- Clamps two copper leaves on a 4 mm switch tongue. Two springs share each tongue, and each should press with about 60 N.
- Datum: the contact line on the leaves. The spring's two seats lie here, on the outer sides of the leaves, 10.2 mm apart and shallowly dished. One of them is in a 1.2 mm steel stop angle, riveted on one leaf. The two springs' seats are 16 mm apart along the line.
- The leaves have a 6.5 mm hole 23 mm back from the line, which both springs pass through.
- At the line the leaves part by 0.7 mm or more each time the switch closes.
- It is fitted by hand with pliers and must not take a set.
- Indoors, warm from the contacts, for the life of the switch. 72,000 a year.

The force must act from outside the leaves, yet the spring may pass through them only at one hole. An open ring does both: its back threads the hole and its two ends press on the seats, with no bolt or cap.

I coil it from 2.5 mm spring wire; as it sits, its mean radius is 13 mm. Two wires side by side fit the 6.5 mm hole, and the ring reaches from hole to seats. Its arc covers about 309°, so the inner edges of its ends sit 10.2 mm apart.

It is coiled 11° tighter than it sits, to a mean radius of 12.55 mm with 7.8 mm between the inner edges of its ends, which gives about 59 N. The highest stress is opposite the gap, on the inside of the bend, where the curve adds 8%: 59 N × 23.6 mm / 1.53 mm³ × 1.08 = about 980 MPa. Spreading it for fitting raises that to an estimated 1,385 MPa, to be tested, so the pliers should open it only as far as the seats need. It is zinc plated, then baked against hydrogen.

The part in CadQuery (millimetres):

```python
"""Ring spring, drawn as it sits on the closed contact; it is coiled tighter.

The origin is the ring's centre, not the contact line. The ring lies in the XY plane
and its gap faces +X, where the seats are, about 12 mm from the origin.
"""

import math
import cadquery as cq

BAR_T = 4
LEAF_T = 2.5
RING_R = 13
RING_WIRE = 2.5
LINE_H = 0.5
STOP_T = 1.2
LEAF_Z = BAR_T / 2 + LINE_H + LEAF_T
RING_GAP = math.degrees(math.asin((LEAF_Z - LINE_H + STOP_T / 2) / (RING_R - RING_WIRE / 2)))

ring = (
    cq.Workplane("XZ")
    .moveTo(RING_R, 0)
    .circle(RING_WIRE / 2)
    .revolve(360 - 2 * RING_GAP, (0, 0, 0), (0, 1, 0))
    .rotate((0, 0, 0), (0, 0, 1), RING_GAP)
)

result = ring
```
